A display cabinet has a flat classical column on either side of its doors. Foot and capital exist; the shaft between them is yours.

The foot's top and the capital's underside are 692 mm apart. The foot's top is 78 mm wide and stands 31 mm out from the frame; the capital's underside is 77 mm wide and stands 30.5 mm out. The shaft should sit just inside both. Behind it is a flat beech frame member, wider than the shaft, to which it is fixed for good.

It carries no weight, only knocks from plates and vacuum cleaners. Under pale grey paint it still has to read as a column from across a dining room, by its shadows alone. Two per cabinet, 400 a year, at low cost.

Shadow lines need depth, and paint hides the wood, so I take a pine board and cut flutes into it. At 76 x 692 x 30 mm it sits slightly inside the foot and the capital. Its flat back gives a full-length glue face, with the grain running the same way as the frame's.

Five flutes run upright, 11 mm apart. An 8 mm ball cutter goes 3 mm deep and opens each to about 7.7 mm, so lands of about 3 mm remain between them. That is wide enough to sand and paint. Some 12 mm stay plain at either edge.

The cutter starts and stops 20 mm from the ends, which gives each flute a round end without further work. Both ends are alike, so the shaft can't be glued on upside down.

CAD program (CadQuery, mm):

```python
"""Pilaster shaft, lying on its back: y runs up the column from its lower end, z out from the glue face."""

import math

import cadquery as cq

PILASTER_W = 76
PILASTER_T = 30
SHAFT_H = 692
FLUTES = 5
FLUTE_IN = 20
FLUTE_D = 8
FLUTE_DEEP = 3
FLUTE_PITCH = 11


def groove(length, d):
    """What a ball cutter takes out on its way between two points."""
    r = d / 2
    k = r * math.sqrt(0.5)
    return (
        cq.Workplane("XY")
        .moveTo(0, -r)
        .threePointArc((k, -k), (r, 0))
        .lineTo(r, length)
        .threePointArc((k, length + k), (0, length + r))
        .close()
        .revolve(360, (0, 0, 0), (0, 1, 0))
    )


def flute_starts(count, thick, inset):
    xs, z = [(k - (count - 1) / 2) * FLUTE_PITCH for k in range(count)], thick + FLUTE_D / 2 - FLUTE_DEEP
    return [(x, inset, z) for x in xs]


wood = cq.Workplane("XY").box(PILASTER_W, SHAFT_H, PILASTER_T, centered=(True, False, False))

flute = groove(SHAFT_H - 2 * FLUTE_IN, FLUTE_D)
for start in flute_starts(FLUTES, PILASTER_T, FLUTE_IN):
    wood = wood.cut(flute.translate(start))

result = wood
```
